We need the standing housing of an assembly robot, 600 a year, for dry halls. Datum: shoulder axis on the mounting face, x rearward.

- Stand: M10 at x −40 and 120, y ±80; 8 mm dowels at (40, ±80).
- Top, height 159: a flush plate, 108 × 133 × 13, corners R30, with M6 at (±25, ±60) and 6 mm dowels at (0, ±60), passing on 178 N m.
- Under the plate: a 95 mm flange with a 60 mm square motor. It drops to 2 mm above the stand and leaves forwards. Gear screws on a 78 mm circle are driven from below.
- Also on top: M8 stops (61, ±36), M32 gland (118, 0), 8 mm sensor (−46, −42), spare M8 stops through the plate (45, ±46).
- End covers: M4 at y ±61, heights 9 and 151.
- Floor, M4: (120, ±6), (104, 10), (104, −8), (36, −41); from below (58, ±20).
- Rear end: M4 earth, y −82, height 7.5.

Walls, foot and hollow can all run straight from front to rear, so I extrude the body in 6063-T6 and mill the rest. It is 198 mm long, which leaves 19 mm from each M10 hole's centre to the end.

The side walls are 15 mm thick and stand under the plate's screws and dowels. The M6 threads can therefore go 15 mm deep, although only 9 mm of the 22 mm roof remains below the plate. The dowels are 120 mm apart and take 178 / 0.12 = 1.5 kN each. Over 12 mm of depth that is about 21 MPa on the aluminium.

The room inside, 110 × 122 mm, passes the 95 mm flange. As the lowered motor would hit a closed floor, I cut a 96 mm round opening with a 66 mm slot to the front. The same opening lets a driver reach the gear's screws.

The roof also has room for the two stop bolts' threads, 15 mm deep. Cut edges at both ends and round the recess are broken 0.4 mm for the hands. Hands also pass the floor opening when the motor is changed, and plain milling would leave it sharp from the round part to the slot's mouth. I therefore break its edges 0.4 mm too, above, below and at the mouth, and round the two corners between the round part and the slot to 3 mm.

The part in build123d (millimetres):

```python
"""Base body."""

from build123d import *

LEAD_IN = 0.5
PRESS = 0.02
EDGE_BREAK = 0.4  # on cut edges that a hand meets
CLEAR = {2.5: 2.9, 3: 3.4, 4: 4.5, 5: 5.5, 6: 6.6, 8: 8.5, 10: 11}
PITCH = {2.5: 0.45, 3: 0.5, 4: 0.7, 5: 0.8, 6: 1, 8: 1.25}
THREAD = {2.5: 6, 3: 8, 4: 9.5, 5: 11, 6: 15, 8: 15}  # depth of blind threads
COUNTERBORE, HEAD_SUNK = {3: 6, 4: 8, 5: 9.5, 6: 11}, {3: 3.5, 4: 4.5, 5: 5.5, 6: 6.5}
BASE_FRONT, BASE_REAR, BASE_W, BASE_H, BASE_R = -59, 139, 140, 159, 3
FOOT_W, FOOT_T, FOOT_PITCH, BASE_GROOVE_Z = 180, 15, 160, 61
BASE_WALL, BASE_ROOF, BASE_FLOOR, FLOOR_SLOT_W = 15, 22, 15, 66
BASE_MID = (BASE_FRONT + BASE_REAR) / 2
FOOT_HOLES = [(BASE_MID + i * FOOT_PITCH / 2, j * FOOT_PITCH / 2) for i in (-1, 1) for j in (-1, 1)]
FOOT_EARTH, FOOT_EARTH_THREAD = (-82, FOOT_T / 2), 8.6  # the cell's earth terminal, in the foot's rear end
FOOT_DOWELS, FOOT_DOWEL_D = [(BASE_MID, -FOOT_PITCH / 2), (BASE_MID, FOOT_PITCH / 2)], 8
PLATE_L, PLATE_W, PLATE_R = 108, 133, 30
PLATE_T, PLATE_PLAY, BASE_BORE = 13, 0.4, 96
PLATE_RECESS = (PLATE_L + PLATE_PLAY, PLATE_W + PLATE_PLAY, PLATE_R)
PLATE_DOWELS, PLATE_DOWEL = [(0, -60), (0, 60)], (6, 20, 12)  # diameter, length and pressed length
PLATE_SCREWS = [(x, y) for x in (-25, 25) for y in (-60, 60)]
PANEL_SCREWS = [(y, z) for y in (-61, 61) for z in (9, 151)]
BASE_GLAND_X = 118
GLAND_M = 32
STAY_SCREWS = [(120, -6), (120, 6)]
BASE_EARTH, BASE_BOND, BASE_TIE = (104, 10), (104, -8), (36, -41)  # one screw for each of two earth wires, and one for a cable tie mount
PLUGS_SCREWS = [(58, -20), (58, 20)]
GROOVE_W = 1.2
GROOVE_DEEP = 0.5
SHOULDER_STOPS = [(61, -36), (61, 36)]
SPARE_STOPS, SPARE_RELIEF = [(45, -46), (45, 46)], 2  # a stop bolt moved here narrows the shoulder's swing by about 16.5 degrees
SHOULDER_SENSOR = (-46, -42)
DOWN = (Align.CENTER, Align.CENTER, Align.MAX)
STANDING = (Align.CENTER, Align.MIN)
BASE = Pos()  # the shoulder axis, on the mounting face
REAR_PANEL = BASE * Location(Plane.YZ.offset(BASE_REAR))


def level(points, z):
    return [(x, y, z) for x, y in points]


def under(points, z):
    """Places on a face that looks down."""
    return [Location((x, y, z), (180, 0, 0)) for x, y in points]


def base_walls():
    with BuildSketch() as walls:
        Rectangle(BASE_W, BASE_H, align=STANDING)
        fillet(walls.vertices().group_by(Axis.Y)[-1], BASE_R)
        Rectangle(FOOT_W, FOOT_T, align=STANDING)
        fillet(walls.vertices().filter_by_position(Axis.Y, 0, FOOT_T), 1)
        with Locations((0, BASE_FLOOR)):
            RectangleRounded(BASE_W - 2 * BASE_WALL, BASE_H - BASE_ROOF - BASE_FLOOR, BASE_R, align=STANDING, mode=Mode.SUBTRACT)
    return walls.sketch


def base_grooves():
    with BuildSketch() as grooves:
        with Locations((-BASE_W / 2, BASE_GROOVE_Z), (BASE_W / 2, BASE_GROOVE_Z)):
            Rectangle(2 * GROOVE_DEEP, GROOVE_W)
    return grooves.sketch


def tapped(m, deep):
    """A blind tapped hole at each current place, drilled three pitches deeper."""
    Cylinder(m / 2, deep, align=DOWN, mode=Mode.SUBTRACT)
    Cylinder((m - PITCH[m]) / 2, deep + 3 * PITCH[m], align=DOWN, mode=Mode.SUBTRACT)


def sunk(d, deep):
    """A plain hole down from each current place."""
    Cylinder(d / 2, deep, align=DOWN, mode=Mode.SUBTRACT)


def reamed(d, deep):
    """A blind dowel hole, drilled a little deeper."""
    sunk(d, deep)
    sunk(round(d) - 0.2, deep + 1)


def seat(d, deep):
    """A locating bore with its lead-in."""
    sunk(d, deep)
    Cone(d / 2, d / 2 + LEAD_IN, LEAD_IN, align=DOWN, mode=Mode.SUBTRACT)


def end_faces(ends, z):
    """The two sawn ends of an extrusion: z points out of it, y up."""
    return [Location(Plane((x, 0, z), x_dir=(0, s, 0), z_dir=(s, 0, 0))) for x, s in zip(ends, (-1, 1))]


with BuildPart() as base:
    with BuildSketch(Plane.YZ.offset(BASE_FRONT)):
        add(base_walls())
    extrude(amount=BASE_REAR - BASE_FRONT)
    with BuildSketch() as opening:  # a driver reaches the gear's bolts through here, and the lowered motor slides out at the front
        Circle(BASE_BORE / 2)
        Rectangle(-BASE_FRONT, FLOOR_SLOT_W, align=(Align.MAX, Align.CENTER))
        fillet(opening.vertices().filter_by_position(Axis.X, -BASE_BORE / 2, 0), BASE_R)  # where the round part meets the slot
    extrude(amount=BASE_FLOOR + BASE_R, mode=Mode.SUBTRACT)
    # The opening's edges by height: the lowest and the highest are broken together with the ends, and so with the slot's mouth
    rims = base.edges().filter_by(lambda e: abs(e.center().X) < -BASE_FRONT - 1 and abs(e.center().Y) < BASE_BORE / 2).group_by(Axis.Z)
    chamfer(base.faces().filter_by(Axis.X).edges() + rims[0] + rims[-1], EDGE_BREAK)
    with BuildSketch(Plane.YZ.offset(BASE_FRONT)):
        add(base_grooves())
    extrude(amount=BASE_REAR - BASE_FRONT, mode=Mode.SUBTRACT)
    with BuildSketch(Plane.XY.offset(BASE_H)):
        RectangleRounded(*PLATE_RECESS)
    extrude(amount=-PLATE_T, mode=Mode.SUBTRACT)
    with BuildSketch(Plane.XY.offset(BASE_H - EDGE_BREAK)):  # the recess's broken rim
        RectangleRounded(*PLATE_RECESS)
    extrude(amount=2 * EDGE_BREAK, taper=-45, mode=Mode.SUBTRACT)
    with Locations((0, 0, BASE_H - PLATE_T)):
        sunk(BASE_BORE, BASE_ROOF)
        with Locations(PLATE_SCREWS):
            tapped(6, THREAD[6])
        with Locations(PLATE_DOWELS):
            reamed(PLATE_DOWEL[0] - PRESS, PLATE_DOWEL[2])
        with Locations(SPARE_STOPS):
            sunk(CLEAR[8], SPARE_RELIEF)
        with Locations(SHOULDER_SENSOR):
            sunk(CLEAR[10], BASE_ROOF)
    with Locations(level(SHOULDER_STOPS, BASE_H)):
        tapped(8, THREAD[8])
    with Locations((BASE_GLAND_X, 0, BASE_H)):
        sunk(GLAND_M, BASE_ROOF)
    with Locations(level([*STAY_SCREWS, BASE_EARTH, BASE_BOND, BASE_TIE], BASE_FLOOR)):
        sunk(4, BASE_FLOOR)
    with Locations(under(PLUGS_SCREWS, 0)):
        sunk(CLEAR[4], BASE_FLOOR)
        sunk(COUNTERBORE[4], HEAD_SUNK[4])
    with Locations(level(FOOT_HOLES, FOOT_T)):
        sunk(CLEAR[10], FOOT_T)
    with Locations(under(FOOT_DOWELS, 0)):
        seat(FOOT_DOWEL_D, FOOT_T)
    with Locations(end_faces((BASE_FRONT, BASE_REAR), 0)):
        with Locations(PANEL_SCREWS):
            tapped(4, THREAD[4])
    with Locations(REAR_PANEL * Pos(*FOOT_EARTH)):
        tapped(4, FOOT_EARTH_THREAD)

result = base.part
```
